Please design the lever that turns a steering gearmotor's torque into the pull of two tie rods.

Its hub is a separate turned piece: a spigot of 31.8 mm diameter and 8 mm length below a 44 mm shoulder. The lever is fixed permanently to it. With the hub's axis as datum, the two tie-rod bolts stand 80 mm away and 25 mm to either side of the middle line. The bolts are M10, with 16 mm hexagon heads below. The rods' eyes lie on top; they are 28 mm across, and their centres are 7 mm above the lever's upper face.

The lever swings 30° each way. The motor peaks at 100 Nm, and if one wheel jams a single rod takes it all. At full lock that is 2,500 N, at about 45° to the lever's middle line. It works in the open, under a sweeping robot. Two per robot, 120 a year.

A flat lever does this job. I choose 8 mm S355, as thick as the hub's spigot is long, so the hub is welded in flush. It is laser-cut, and the holes are finished in a jig: 32 mm for the hub and two of 10.2 mm for the bolts. Bare steel would rust under the robot, so arm and hub are painted after welding, with the hub's bore and the bolt holes masked.

Around the hub the plate is about 55 mm wide. It draws in to 53 mm and then spreads to 84 mm, which leaves 17 mm from each bolt's centre to the edge, enough for the heads and eyes to sit fully on metal.

At full lock one rod pulls with 1,770 N along the lever and as much across it. At the neck, 26 mm from the axis, that gives 18 MPa in the plate's own plane. The rod also pulls 11 mm above the plate's middle and bends it downward with 19 Nm on 565 mm³, which adds 34 MPa. The arm is far stiffer than it needs to be for strength, and steering gains from that.

CAD program (CadQuery, mm):

```python
"""Pitman arm."""

import cadquery as cq

KNUCKLE_T = 8
PITMAN_ARM = 80
PITMAN_X = 25
TIE_BOLT_HOLE = 10.2

x, y = PITMAN_X + 17, PITMAN_ARM

# corners of the +x half: (x, y, radius)
half = [(28, -28, 26), (26, 35, 40), (x, y - 14, 14), (x, y + 17, 14)]
points = [(u, v) for u, v, _ in half] + [(-u, v) for u, v, _ in reversed(half)]

result = cq.Workplane("XY").polyline(points).close().extrude(KNUCKLE_T)

for _, v, radius in half:
    result = (
        result.edges("|Z")
        .filter(lambda e: abs(e.Center().y - v) < 0.01)
        .fillet(radius)
    )

result = (
    result.faces(">Z").workplane(origin=(0, 0, 0))
    .hole(32)
    .faces(">Z").workplane(origin=(0, 0, 0))
    .pushPoints([(PITMAN_X, y), (-PITMAN_X, y)])
    .hole(TIE_BOLT_HOLE)
)
```
